When a powered prosthetic hand opens, a heel on its finger carrier has to meet a firm stop between the two palm plates, which are 3 mm thick and 20 mm apart. The stop's centre is 22.8 mm from the finger pivot; the heel has a nose of 2.4 mm radius, 17.8 mm from the same pivot, which is still 13.8° short of the stop's centre line when the hand is fully open, and contact should follow within 1 to 2° more. The push can reach 1.5 kN near mid-height, the near plate goes on last and must stay smooth outside, and 500 are needed a year.

The diameter sets where the hand stops. At 8.4 mm the heel touches when it is 12.1° from the centre line, so 1.6° past fully open.

Strength follows from that size. With 1.5 kN near the middle of a 20 mm span, bending is about 7.5 N m and the stress 7,500 / 58 = 129 MPa, which free-cutting brass bears. It is turned from bar.

The far end is tapped M2.5 for a screw through the far plate. The near end has a spigot 3.96 mm across and 1.3 mm long, which drops into a blind hole as that plate is closed. Nothing shows outside the near plate, and the pillar is held at both ends. Its shoulders also keep the plates 20 mm apart.

CAD program (FreeCAD, mm):

```python
"""Stop pillar."""

import FreeCAD as App
import Part
from FreeCAD import Vector

PITCH = {2: 0.4, 2.5: 0.45, 3: 0.5}
RUN = 0.04
EDGE = 0.3  # lead-in and edge break
TAP_ROOM = 3
PALM_HALF = 10
PILLAR_D = 8.4
PILLAR_SPIGOT = 4
PIVOT_SEAT = 1.5


def blind(d, depth, pilot, deeper):
    """A hole up from z = 0, with its pilot hole and the drill's point."""
    floor = depth + deeper
    bore = Part.makeCylinder(d / 2, depth + 0.5, Vector(0, 0, -0.5))
    drill = Part.makeCylinder(pilot / 2, floor)
    point = Part.makeCone(pilot / 2, 0, 0.3 * pilot, Vector(0, 0, floor))
    return bore.multiFuse([drill, point]).removeSplitter()


def tapped(d, depth):
    return blind(d, depth, d - PITCH[d], TAP_ROOM * PITCH[d])


CASE_THREAD = 6.5
PIVOT_END = PALM_HALF + PIVOT_SEAT

body = Part.makeCylinder(PILLAR_D / 2, 2 * PALM_HALF, Vector(0, 0, -PALM_HALF))
body = body.makeChamfer(EDGE, [e for e in body.Edges if isinstance(e.Curve, Part.Circle)])

spigot = Part.makeCylinder((PILLAR_SPIGOT - RUN) / 2, PIVOT_END - 0.2 - PALM_HALF, Vector(0, 0, PALM_HALF))
spigot = spigot.makeChamfer(
    EDGE,
    [e for e in spigot.Edges if isinstance(e.Curve, Part.Circle) and e.CenterOfMass.z > PALM_HALF + 0.5],
)

pillar = body.fuse(spigot).removeSplitter()
pillar = pillar.cut(tapped(2.5, CASE_THREAD).translated(Vector(0, 0, -PALM_HALF)))

result = pillar
Part.show(result)
```
